- Fixes and seals the wired terminals of a mains plug before its outer body is moulded on.
- Datum: the plug's face and the cable's axis; all distances run backward from the face.
- Front neighbour: a nylon plate, rear face at 5.5 mm, 17 wide.
- Three crimps from 10.5 to 14.5 mm: two about 6.3 to either side and 4.5 below the axis, one 7.4 above it. Bare strands reach 15.5.
- The cable's PVC jacket, 6.4 across, begins at 27; three cores fan out between.
- The outer body, of soft PVC, is 22 wide and reaches 13 above and 11.5 below the axis. Grooves 0.4 deep ring its grip from 4.5 to 28 mm. It narrows to an 11.5 neck at 35. It needs at least 1 mm of its own thickness everywhere and must bond to this part.
- Melt must not trap air or shift the cores.
- 2,000,000 a year.

PVC is the choice because it fuses to the jacket and to the outer body. It is shot straight round the crimps, and stays uncoloured because it is hidden.

The shape begins on the plate's rear face and follows the outer body's outline, 1.6 mm inside it at the front. It draws in from 8.5 mm back and ends at 32 mm, so it grips 5 mm of jacket and seals the cores.

Filled solid, it would be thick between the two lower crimps. An open flute 4 to 6 mm wide is therefore cut up from below. Its rear wall ramps out toward the cable, so the next shot sweeps the air along it.

The gate is on the widest flank, on a drafted flat sunk 0.5 mm. A trimmed stub of up to 0.5 mm then stays within the outline and doesn't thin the outer body.

The part in CadQuery (millimetres):

```python
"""Plug inner moulding."""

from math import cos, radians, sin, sqrt, tan
import cadquery as cq

DRAFT = 0.5
SIDE_DRAFT = 2
CABLE_D = 6.4
CORE_D, WIRE_D, CORE_PITCH_R = 2.1, 1.2, 1.35
CRIMP_L = 4
BARE = 1
STRIP_T = 0.5
BLADE_CRIMP_W = 2.5
PIN_CRIMP_AF = 2.3
STRANDS_H = 0.65  # under folded wings
BLADE_W, BLADE_T, BLADE_PITCH, BLADE_Z = 6.35, 1.5, 12.7, -4.5
PIN_D, PIN_OFFSET = 4.75, 11.9
PIN_Z = BLADE_Z + PIN_OFFSET
BRIDGE_X = -5.5
BRIDGE_WALL = 1.3
LEAD_IN = 0.3
STOP_W, STOP_L, ANCHOR_D, BLADE_NECK_W, BLADE_CORNER_R, TROUGH_R = 7.8, 3, 2, 4.4, 0.8, 0.5
FLANGE_D = 5.8
FLANGE_L = 1.5
FLANGE_R = 0.2
PIN_BARREL_D = 2.8
PLUG_CRIMP_X, PLUG_JACKET_X = -10.5, -27
BLADE_WIRE_Z = STRIP_T + (STRANDS_H - BLADE_T) / 2
PLUG_CROWN = [(11, 0), (10, 3.5), (7.5, 6), (5.7, 9.3), (3.2, 12), (0, 13)]
PLUG_BELLY = [(11, 0), (10.8, -4.3), (10.4, -8.3), (8.2, -10.9), (4.2, -11.4), (0, -11.5)]
PLUG_NECK_D = 11.5
PLUG_L = 42
PLUG_INNER = [(BRIDGE_X, 1.6, 1), (-8.5, 1.6, 1), (-11, 1.7, 0.8), (-15, 1.7, 0.8), (-21, 2, 0.6), (-28, 2, 0.6), (-32, 1.2, 0)]  # x, inset, fullness
PLUG_FLUTE = [(3, -7.5, -17, 4), (-12, -6.8, -26, 6)]  # z, front, rear, width
INNER_R = 1.5
GATE_W, GATE_H, GATE_STUB = 2, 1.2, 0.5
BRIDGE_GATE = (BRIDGE_X, 0, BLADE_Z - BLADE_W / 2 - BRIDGE_WALL)
PLUG_INNER_GATE_Y = PLUG_CROWN[0][0] - PLUG_INNER[0][1] - GATE_STUB
BLADE_WIRE_Y = BLADE_PITCH / 2 - BLADE_WIRE_Z
PLUG_CORES = {"Line": (BLADE_WIRE_Y, BLADE_Z, -30), "Neutral": (-BLADE_WIRE_Y, BLADE_Z, 210), "Earth": (0, PIN_Z, 90)}  # y, z, angle in the cable
BLADES = [cq.Location((0, BLADE_PITCH / 2, BLADE_Z), (1, 0, 0), 90), cq.Location((0, -BLADE_PITCH / 2, BLADE_Z), (1, 0, 0), -90)]


def across(x, y=0, z=0):
    """The plane at x, with y to the right and z up."""
    return cq.Workplane("YZ", origin=(x, y, z))


def both_sides(half):
    """An outline from its half at +y."""
    return half + [(-y, z) for y, z in reversed(half) if y]


def polar(radius, angle):
    return radius * cos(radians(angle)), radius * sin(radians(angle))


def flute(rows):
    """A trough under an inner moulding, between line and neutral. It runs out to the rear, so that the second shot sweeps the air from it."""
    sections = [
        cq.Sketch().rect(front - rear, width).vertices().fillet(INNER_R).moved(cq.Location(cq.Vector((front + rear) / 2, 0, z)))
        for z, front, rear, width in rows
    ]
    return cq.Workplane("XY").placeSketch(*sections).loft()


def lead(core, early, late):
    """A stripped core: its strands, bare behind the crimp, and the line on which it curves into the jacket."""
    y, z, angle = core
    x = PLUG_CRIMP_X - CRIMP_L - BARE
    end = polar(CORE_PITCH_R, angle)
    run = PLUG_JACKET_X - x
    fan = cq.Workplane("XY").bezier([(x, y, z), (x + run * early, y, z), (PLUG_JACKET_X - run * late, *end), (PLUG_JACKET_X, *end)])
    rod = cq.Workplane("ZY", origin=(x, y, z)).circle(CORE_D / 2).sweep(fan)
    return across(x, y, z).circle(WIRE_D / 2).extrude(BARE).union(rod)


def cable_end(length):
    """The room that a stripped end of the cable takes in its mouldings."""
    end = across(PLUG_JACKET_X).circle(CABLE_D / 2).extrude(-length - PLUG_JACKET_X)
    for pole, core in PLUG_CORES.items():
        end = end.union(lead(core, *((0.6, 0.6) if pole == "Earth" else (0.3, 0.3))))
    return end


def run_out():
    """The ramp on which the barrel's trough runs out in the neck."""
    w, floor = BLADE_CRIMP_W / 2 - STRIP_T, STRIP_T - BLADE_T / 2
    outline = (
        across(PLUG_CRIMP_X)
        .moveTo(-w, BLADE_T)
        .lineTo(-w, floor + TROUGH_R)
        .tangentArcPoint((TROUGH_R, -TROUGH_R))
        .lineTo(w - TROUGH_R, floor)
        .tangentArcPoint((TROUGH_R, TROUGH_R))
        .lineTo(w, BLADE_T)
        .close()
    )
    return cq.Workplane(obj=cq.Solid.extrudeLinear(outline.val(), [], cq.Vector(STOP_L, 0, STOP_L)))


def blade_rear():
    """The blade from the bridge to its barrel. The stop arms bear on the bridge, and PVC fills the hole between them."""
    rear = BRIDGE_X - STOP_L
    half = [(BRIDGE_X, STOP_W / 2), (rear, STOP_W / 2), (rear, BLADE_NECK_W / 2),
            (PLUG_CRIMP_X, BLADE_CRIMP_W / 2), (PLUG_CRIMP_X - CRIMP_L, BLADE_CRIMP_W / 2)]
    tail = cq.Workplane("XY", origin=(PLUG_CRIMP_X - CRIMP_L, 0, 0)).box(2 * CRIMP_L, BLADE_W, 2 * BLADE_T)
    return (
        cq.Workplane("XY", origin=(0, 0, -BLADE_T / 2))
        .polyline(half + [(x, -y) for x, y in reversed(half)])
        .close()
        .extrude(BLADE_T)
        .edges("|Z and (not <X) and (not >X)")
        .fillet(BLADE_CORNER_R)
        .edges("|Z and >X")
        .fillet(LEAD_IN)
        .faces(">Z")
        .workplane(origin=(BRIDGE_X - STOP_L / 2, 0, 0))
        .hole(ANCHOR_D)
        .cut(tail)
        .cut(run_out())
    )


def blade_crimp():
    """Two wings folded over the strands."""
    w, h = BLADE_CRIMP_W / 2, STRANDS_H / 2 + STRIP_T
    c = w - h
    return (
        across(PLUG_CRIMP_X, 0, BLADE_WIRE_Z)
        .moveTo(w, 0)
        .threePointArc((c, h), (0, sqrt(h**2 - c**2)))
        .threePointArc((-c, h), (-w, 0))
        .lineTo(-w, STRIP_T - h)
        .tangentArcPoint((STRIP_T, -STRIP_T))
        .lineTo(w - STRIP_T, -h)
        .tangentArcPoint((STRIP_T, STRIP_T))
        .close()
        .extrude(-CRIMP_L)
    )


def make_earth_pin():
    """The earth pin behind the bridge. Its flange bears on the bridge in front, and on the PVC behind."""
    flange_x = BRIDGE_X - FLANGE_L
    crimp = across(PLUG_CRIMP_X, 0, PIN_Z).polygon(6, PIN_CRIMP_AF / cos(radians(30))).extrude(-CRIMP_L)
    return (
        cq.Workplane("XY", origin=(0, 0, PIN_Z))
        .polyline([(BRIDGE_X, 0), (BRIDGE_X, FLANGE_D / 2), (flange_x, FLANGE_D / 2), (flange_x, PIN_D / 2),
                   (PLUG_CRIMP_X, PIN_BARREL_D / 2), (PLUG_CRIMP_X, 0)])
        .close()
        .revolve(360, (0, 0, 0), (1, 0, 0))
        .edges(cq.selectors.RadiusNthSelector(-1))
        .fillet(FLANGE_R)
        .union(crimp)
    )


def plug_section(x, inset=0, fullness=1):
    """The grip's outline, drawn in by inset; at a fullness of 0 it has become the neck's circle."""
    halves = []
    for half, up in ((PLUG_CROWN, 1), (PLUG_BELLY, -1)):
        points = [cq.Vector(0, y, z) for y, z in both_sides(half)]
        points = [p.normalized() * (fullness * p.Length + (1 - fullness) * PLUG_NECK_D / 2 - inset) + cq.Vector(x, 0, 0) for p in points]
        lean, step = -tan(radians(SIDE_DRAFT)), (points[1] - points[0]).Length
        tangents = [cq.Vector(0, lean, up) * step, cq.Vector(0, lean, -up) * step]
        halves.append(cq.Edge.makeSpline(points, tangents=tangents, parameters=[float(i) for i in range(len(points))], scale=False))
    return cq.Wire.assembleEdges(halves)


def wired_bridge(length=PLUG_L):
    """Terminals, cable and the bridge's stub, as they stand behind the bridge in the first mould."""
    x, y, z = BRIDGE_GATE
    stub = cq.Workplane("XY", origin=(x + GATE_H / 2, y, z)).box(GATE_H + GATE_STUB, GATE_W + GATE_STUB, 2 * GATE_STUB)
    # The tail leaves the press coined thin and formed to an open U; here its wings are closed on the strands
    blade = blade_rear().union(blade_crimp()).val()
    insert = cable_end(length).union(make_earth_pin()).union(stub)
    for at in BLADES:
        insert = insert.union(cq.Workplane(obj=blade.moved(at)))
    return insert


def gate_flat():
    """A drafted flat on the first shot's flank. It sinks the gate, so that the stub leaves 1 of PVC under the grip's grooves."""
    y, height = PLUG_INNER_GATE_Y, PLUG_CROWN[-1][1]
    top = y - height * tan(radians(2 * DRAFT))
    return across(0).polyline([(y, 0), (top, -height), (2 * y, 0), (top, height)]).close().extrude(-PLUG_L)


def plug_inner_shape():
    grip = cq.Solid.makeLoft([plug_section(*row) for row in PLUG_INNER], True)
    return cq.Workplane(obj=grip).cut(flute(PLUG_FLUTE)).cut(gate_flat())


result = plug_inner_shape().cut(wired_bridge())
```
